Each planet gear of a wheel's final reduction turns on a fixed pin between two axle halves. Three are used per wheel, so 600 a year.

- The halves' faces are 32 mm apart once bolted together on their own posts, which must stay the only contact that sets that distance.
- Both have 20 mm holes in line: 17.5 mm deep in the first half, 14.5 mm in the second.
- The pin goes into the first half before the gear is fitted. The second half is slid on last, over three pins at once.
- The gear runs on a needle bearing of 25 mm bore, 26 mm wide, with no inner ring, between two 1 mm thrust washers.
- Load at the middle: 5.3 kN at rated torque and 10.6 kN at peak, always across the pin.
- It runs in grease.

The needles roll directly on the pin, so it must be as hard as a bearing ring: 100Cr6, turned, hardened through and ground. The race is 24.99 mm across.

Both ends step down to 20 mm. The first, 20.04 mm and 16 mm long, is pressed in until the race's shoulder meets the face, which sets the depth without a stop. The other end is 19.96 mm and 13 mm long, so three of them slide into the second half together; 1 mm chamfers lead them in. The race ends 0.1 mm short of that half, so that the pins don't hold the posts apart.

Plain corners beside the race would spoil that. Grinding leaves a radius there, easily 0.2 mm, and the holes have no chamfer to clear it: the shoulder would stand off the face by more than the 0.1 mm to spare. So each 20 mm end has a groove right beside the race, 2 mm wide and 0.3 mm deep, with a sloping outer side and a 0.3 mm radius in its corner, which lies too deep to meet the hole's edge. The grinding wheel runs out over the groove, short of the shoulder, which stays as turned.

With supports at the middles of what the grooves leave of both ends, peak load bends the race with about 94 N m. Over 1,532 mm³ that is 61 N/mm². The groove at the pressed end takes 46 N m over 721 mm³, or 64 N/mm². Even three times that in its tight corner, 192 N/mm², is little for this steel. The needle bearing sets the diameter, not strength.

The model, in CadQuery:

```python
"""Second pin."""

import math
import cadquery as cq

SLIP = 0.04
PRESS = 0.04
EDGE, LEAD_IN = 0.5, 1
RING_2_W = 32
NEEDLES_2_BORE = 25
PIN_2_HOLE, PIN_2_STUB, PIN_2_AXLE, PIN_2_PLAY = 20, 16, 13, 0.1
PIN_2_RACE, PIN_2_END = NEEDLES_2_BORE - 0.01, PIN_2_HOLE - SLIP
RELIEF_W, RELIEF_DEPTH = 2, 0.3  # grooves beside the race, where the grinding wheel runs out; the corner's radius equals the depth, to clear a sharp-edged hole
STUB_RELIEF, AXLE_RELIEF = PIN_2_HOLE + PRESS - 2 * RELIEF_DEPTH, PIN_2_END - 2 * RELIEF_DEPTH


def profile(origin, *corners):
    """The (radius, z) points of a turned section, from its corners (diameter, station, chamfer if any)."""
    sharp, points = [(c[0] / 2, c[1] - origin) for c in corners], []
    for k, (corner, p) in enumerate(zip(corners, sharp)):
        if len(corner) == 2:
            points.append(p)
            continue
        for q in (sharp[k - 1], sharp[(k + 1) % len(sharp)]):
            share = corner[2] / math.dist(p, q)
            points.append((p[0] + share * (q[0] - p[0]), p[1] + share * (q[1] - p[1])))
    return points


PIN_2_L, PIN_2_STEP = PIN_2_STUB + RING_2_W + PIN_2_AXLE, PIN_2_STUB + RING_2_W - PIN_2_PLAY
SECOND_PIN = profile(0, (0, 0), (PIN_2_HOLE + PRESS, 0, LEAD_IN), (PIN_2_HOLE + PRESS, PIN_2_STUB - RELIEF_W), (STUB_RELIEF, PIN_2_STUB - RELIEF_W / 2),
                     (STUB_RELIEF, PIN_2_STUB), (PIN_2_RACE, PIN_2_STUB), (PIN_2_RACE, PIN_2_STEP, EDGE), (AXLE_RELIEF, PIN_2_STEP),
                     (AXLE_RELIEF, PIN_2_STEP + RELIEF_W / 2), (PIN_2_END, PIN_2_STEP + RELIEF_W), (PIN_2_END, PIN_2_L, LEAD_IN), (0, PIN_2_L))

result = (
    cq.Workplane("XZ")
    .polyline(SECOND_PIN)
    .close()
    .revolve(360, (0, 0, 0), (0, 1, 0))
    .edges("%CIRCLE")
    .filter(lambda edge: edge.radius() < PIN_2_HOLE / 2
            and min(abs(edge.startPoint().z - z) for z in (PIN_2_STUB, PIN_2_STEP)) < 0.01)
    .fillet(RELIEF_DEPTH)
)
```
